A pelvic belt holds a child on a seat that rises from sitting to standing, and each end of the belt needs a link that swings 60° or more to follow its pull. The link turns on a fixed steel pivot of 9.9 mm diameter, in a gap of 3.6 mm between a washer and a 20 mm flange, and holds a loop of webbing 50 mm wide and 2 mm thick; the belt's padding begins 48 mm from the pivot's centre. A sagging child may put 600 N on one side, the webbing must not fray, and 500 links are needed a year.

A flat plate does this job. I laser cut it from 3 mm S235, which leaves about 0.4 mm of side play in the gap after powder coating. The pivot hole is 12 mm, loose enough to swing with the belt, with 6 mm of metal round it. Sideways the washer and flange let the plate tilt by only about 1°; beyond that the webbing bends over the bar.

The outline widens from that boss to 66 mm at the top, where a slot of 51 × 3 mm takes the webbing without bunching it. The bar above the slot is 7.5 mm high. With 600 N spread along it, it bends at 600 × 51 / 8 / 28.1 = 136 MPa, against 235 MPa at yield. The plate ends 46 mm from the pivot, just short of the padding.

A laser-cut edge would saw at the strap, so the plates are tumbled before coating.

CAD program (build123d, mm):

```python
"""Belt eye. About its pivot, on which it hangs loose so that it follows the belt's pull; the strap is sewn round its top bar."""

import math
from build123d import *

SHEET = 3
BASE_L = 870
WEBBING_W = 50
WEBBING_T = 2
BELT_EYE_D = 12
EYE_SLOT_V = 38
STRAP_SLOT = 3
STRAP_PLAY = 0.5


def turned(p, angle):
    c, s = math.cos(math.radians(angle)), math.sin(math.radians(angle))
    return (p[0] * c - p[1] * s, p[0] * s + p[1] * c)


def plus(a, b, times=1):
    return (a[0] + times * b[0], a[1] + times * b[1])


def bearing_to(a, b):
    return math.degrees(math.atan2(b[1] - a[1], b[0] - a[0]))


def wrap(circles):
    """A face whose edge runs anticlockwise round circles (x, y, radius); a negative radius is a hollow corner."""
    lines = []
    for a, b in zip(circles, circles[1:] + circles[:1]):
        way = bearing_to(a, b) - math.degrees(math.asin((b[2] - a[2]) / math.dist(a[:2], b[:2])))
        lines.append((way, *(Vector(*plus(c, turned((0, -c[2]), way))) for c in (a, b))))
    runs = []
    for c, come, go in zip(circles, lines[-1:] + lines[:-1], lines):
        turn = (go[0] - come[0]) % 360 - 360 * (c[2] < 0)
        runs.append((come[2], Vector(*plus(c, turned((0, -c[2]), come[0] + turn / 2))) if c[2] else None, go[1]))
    return joined(runs)


def joined(runs):
    with BuildSketch() as face:
        with BuildLine():
            for (start, middle, end), following in zip(runs, runs[1:] + runs[:1]):
                if middle is not None:
                    ThreePointArc(start, middle, end)
                if (following[0] - end).length > 1e-6:
                    Line(end, following[0])
        make_face()
    return face.sketch if face.sketch.face().normal_at().Z > 0 else Sketch([-face.sketch.face()])


def circles(places, d):
    with BuildSketch() as holes:
        with Locations(*places):
            Circle(d / 2)
    return holes.sketch


def slots(spans, width):
    """Round-ended slots, each between two centres."""
    with BuildSketch() as holes:
        for a, b in spans:
            with Locations(((a[0] + b[0]) / 2, (a[1] + b[1]) / 2)):
                SlotCenterToCenter(math.dist(a, b), width, rotation=bearing_to(a, b))
    return holes.sketch


def strap_slot(at, turn=0):
    """For the 50 mm webbing."""
    reach = turned((WEBBING_W / 2 + STRAP_PLAY - STRAP_SLOT / 2, 0), turn)
    return slots([(plus(at, reach, -1), plus(at, reach))], STRAP_SLOT)


def through(sketch, plane=Plane.XY, mode=Mode.SUBTRACT):
    """Cuts a sketch right through the piece in hand; with Mode.INTERSECT it trims the piece to it."""
    extrude(plane * sketch, amount=BASE_L, both=True, mode=mode)


half, middle = WEBBING_W / 2 + 8, EYE_SLOT_V - WEBBING_T / 2
with BuildPart() as plate:
    extrude(wrap([(0, 0, 12), (half - 5, middle - 3, 5), (half - 4, EYE_SLOT_V + 4, 4), (4 - half, EYE_SLOT_V + 4, 4), (5 - half, middle - 3, 5)]), amount=SHEET)
    through(circles([(0, 0)], BELT_EYE_D))
    through(strap_slot((0, middle)))

result = plate.part
```
